Two a year, please: the wheel body between a metal hub and a foam tyre, on a light indoor robot.

Measure from the wheel's inner face, along its axis. The tyre is a ring 20 mm wide, starting at the datum, with a 46.1 mm bore; it is glued on. The hub is 22 mm across and fills the middle from the datum to 9 mm. There it ends in a flat face with a 7.9 mm pilot, 3 mm long, and three M3 threads on a 15 mm circle. Those threads are reached from the wheel's outer side.

Each wheel carries 5 N in normal running and up to 25 N when someone leans on the robot. The motor turns it with 0.069 N m at the start, and with up to twice that when it is reversed at full speed.

Loads are small and only two are wanted, so I print it in PETG. The shape follows from printing with the outer face on the bed: a 2.5 mm web lies flat there, and the 2.5 mm outer wall and the central boss rise from it, with nothing overhanging.

The outside is 46 mm across, which leaves the glue 0.05 mm all round, and 20 mm wide to back the whole tyre. The boss is as wide as the hub, 22 mm, and stops 9 mm from the inner face, where it seats on the hub. Its 8.2 mm bore centres on the pilot.

Three 3.4 mm holes run through 11 mm of boss. At the highest torque each screw passes on only 0.138 / 0.0075 / 3 = 6 N. Six 6 mm windows lighten the web midway between boss and wall.

CAD program (build123d, mm):

```python
"""Rim. Origin: the middle of the wheel's inner face."""

from build123d import *

M3_HOLE = 3.4
WHEEL_W = 20
RIM_D, RIM_WALL, RIM_WEB = 46, 2.5, 2.5
RIM_WINDOW_D, RIM_WINDOW_PCD, RIM_WINDOWS = 6, 31.5, 6
HUB_D = 22
HUB_L = 9
HUB_CHAMFER = 0.5
RIM_BORE, RIM_PCD, RIM_SCREWS, RIM_SCREW_START = 8.2, 15, 3, 60

with BuildPart() as rim:
    with BuildSketch(Plane.XZ):
        Polygon((RIM_BORE / 2, HUB_L), (HUB_D / 2, HUB_L), (HUB_D / 2, WHEEL_W - RIM_WEB), (RIM_D / 2 - RIM_WALL, WHEEL_W - RIM_WEB),
                (RIM_D / 2 - RIM_WALL, 0), (RIM_D / 2, 0), (RIM_D / 2, WHEEL_W), (RIM_BORE / 2, WHEEL_W), align=None)
    revolve()
    sizes = rim.edges().filter_by(GeomType.CIRCLE).group_by(SortBy.RADIUS)
    chamfer([*sizes[0], *sizes[-1]], HUB_CHAMFER)
    with PolarLocations(RIM_PCD / 2, RIM_SCREWS, RIM_SCREW_START):
        Hole(M3_HOLE / 2)
    with PolarLocations(RIM_WINDOW_PCD / 2, RIM_WINDOWS, 180 / RIM_WINDOWS):
        Hole(RIM_WINDOW_D / 2)

result = rim.part
```
